Keeps splashes off the motor, valves and wiring of a boat's hydraulic unit. The owner takes it off with a screwdriver to top up oil, and will lean a hand on it.

Datum: the axis of the central fixing post, at the top face of the lid below.
- Lid edge to slip over: x −68.5 to 66.8, y ±45.3, corners about R8, top edge chamfered 0.7 mm.
- Post top: 103.6 mm up, for one ST4.2 × 19 pan-head screw.
- Coils reach 101 mm up at (44, ±15), and y ±38 at 88 mm up. Wiring stays below the post's top.
- Near the side walls: the feet of the post's strap reach y ±44.3 at x ±7, 26 mm up. The oil filler, 13 mm across at (57.5, −37.8), stands 28 mm up with its plug.
- At the front, a fixed plate with tube outlets must stay exposed. It has a round head of R31.5 centred 40 mm up, and legs that splay 3° down to the lid.
- Room: 133 mm above the lid, 115 mm wide.
- Seen by the customer; salt air.
- Yearly need: 5,000.

A deep, visible shell that is handled often calls for a tough plastic with a good surface. Polycarbonate moulded in a polished cavity gives both.

The wall is 2.4 mm throughout. The sides have 1.3° of draft, so a shell 112.5 mm deep leaves the tool without scuffing. The top is slightly crowned and sheds water.

The lower edge reaches 3 mm below the lid's top with about 0.4 mm of play, and an inside chamfer guides it on. The screw sits in a well 3.5 mm deep, whose floor rests on the post.

One central screw leaves the edges free to sink under a hand. Four ribs down the side walls therefore end 0.3 mm above the lid and land on it.

The front opening follows the plate with 0.5 mm of gap at its round head. It runs out through the lower edge, so the cover lifts straight off and the core can form the opening without a slide.

To pass the post, the cover must rise 107 mm, and its top then stands 216 mm above the lid. The 133 mm of room holds the fitted cover but is 83 mm short of this. The owner therefore can't take it off to top up oil unless the space above opens. No one-piece cover cures this: the coils alone stand 101 mm up, so a shell that covers them down to the lid needs at least 202 mm to lift off.

The lead engineer has to choose. Either the boat gives 220 mm of free height above the lid, by a hatch for instance, or the filler moves to where the owner can reach it with the cover on. The first is advised, since it changes no part of the unit.

The part in FreeCAD (millimetres):

```python
"""Cover. The origin is on the post's axis, 82 mm below the lid's top face; the lid is called deck here."""

from math import cos, radians, sin, tan

import FreeCAD as App
import Part
from FreeCAD import Vector

TANK_REAR = -70.5
RIM_WALL = 1.5
DECK_END, DECK_HALF, DECK_R, DECK_TOP, PLAY = 67, 45.5, 8, 82, 0.3
COVER_LEAD_IN = 1.3
COVER_Z, COVER_TOP, COVER_T, COVER_DRAFT, COVER_EDGE_R, CROWN_R = 79, 191.5, 2.4, 1.3, 7.5, 750
WELL_D, WELL_Z, COVER_HOLE = 14, COVER_TOP - 3.5, 4.8  # the cover screw's well
RIB_XS, RIB_W, RIB_SEAT = (-33, 33), 1.5, 1.6  # ribs that land on the deck under a hand
AXIS_Z = 122
JOINT_X = 27
LEG_SPLAY = 3
FACE_R = 31.5


def slope(height, angle):
    return height * tan(radians(angle))


def plan(rear, front, half, radius, z):
    """A rounded rectangle at the height z."""
    x0, x1, y = rear + radius, front - radius, half - radius
    corners = [(x1, y, 0), (x0, y, 90), (x0, -y, 180), (x1, -y, 270)]
    arcs = [Part.makeCircle(radius, Vector(cx, cy, z), Vector(0, 0, 1), start, start + 90)
            for cx, cy, start in corners]
    edges = []
    for arc, following in zip(arcs, arcs[1:] + arcs[:1]):
        edges += [arc, Part.makeLine(arc.Vertexes[-1].Point, following.Vertexes[0].Point)]
    return Part.Wire(edges)


def deck_plan(inset, z):
    return plan(TANK_REAR + RIM_WALL + PLAY + inset, DECK_END - inset, DECK_HALF - inset, DECK_R - inset, z)


def make_hood(wall):
    """The cover's crowned form, or with a wall the room inside it."""
    inset = wall - COVER_T - 0.2
    height = COVER_TOP - COVER_Z + 1
    hood = Part.makeLoft([
        deck_plan(inset, COVER_Z),
        deck_plan(inset + slope(height, COVER_DRAFT), COVER_Z + height),
    ], True, True)
    crown = Part.makeSphere(CROWN_R - wall).rotated(Vector(0, 0, 0), Vector(1, 0, 0), 90)
    hood = hood.common(crown.translated(Vector(0, 0, COVER_TOP - CROWN_R)))
    crown_edges = [e for e in hood.Edges if e.CenterOfMass.z > COVER_TOP - 20]
    hood = hood.makeFillet(COVER_EDGE_R - wall, crown_edges)
    well_r = WELL_D / 2 + wall / 2
    return hood.cut(Part.makeCone(well_r, well_r + 6, 10, Vector(0, 0, WELL_Z - wall)))


def arch(radius, foot, splay=0):
    """A round-headed outline about the centre of the front plate's head, down to the height foot."""
    drop = AXIS_Z - foot
    half = radius / cos(radians(splay)) + slope(drop, splay)
    y, z = radius * cos(radians(splay)), AXIS_Z + radius * sin(radians(splay))
    right, left = Vector(JOINT_X, y, z), Vector(JOINT_X, -y, z)
    head = Part.Arc(right, Vector(JOINT_X, 0, AXIS_Z + radius), left).toShape()
    legs = Part.makePolygon([left, Vector(JOINT_X, -half, foot), Vector(JOINT_X, half, foot), right])
    return Part.Face(Part.Wire([head] + legs.Edges))


def rib_outline(x, y, grow, z):
    dx, dy = RIB_W / 2 + grow, RIB_SEAT + grow
    return Part.makePolygon([
        Vector(x - dx, y - dy, z),
        Vector(x + dx, y - dy, z),
        Vector(x + dx, y + dy, z),
        Vector(x - dx, y + dy, z),
        Vector(x - dx, y - dy, z),
    ])


def make_cover_room():
    room = make_hood(COVER_T)
    foot, height = DECK_TOP + PLAY, COVER_TOP - DECK_TOP
    for x in RIB_XS:
        for y in (-DECK_HALF, DECK_HALF):
            rib = Part.makeLoft([
                rib_outline(x, y, 0, foot),
                rib_outline(x, y, slope(height, 0.6), foot + height),
            ], True, True)
            room = room.cut(rib)
    return room


cover = make_hood(0).cut(make_cover_room())
bottom = min(cover.Faces, key=lambda f: f.CenterOfMass.z)
inner_wire = min(bottom.Wires, key=lambda w: w.Length)
cover = cover.makeChamfer(COVER_LEAD_IN, inner_wire.Edges)

# opening for the faceplate
cover = cover.cut(arch(FACE_R + 0.5, COVER_Z - 1, LEG_SPLAY).extrude(Vector(50, 0, 0)))
cover = cover.cut(Part.makeCylinder(COVER_HOLE / 2, COVER_T + 2, Vector(0, 0, WELL_Z - COVER_T - 1)))

result = cover
Part.show(result)
```
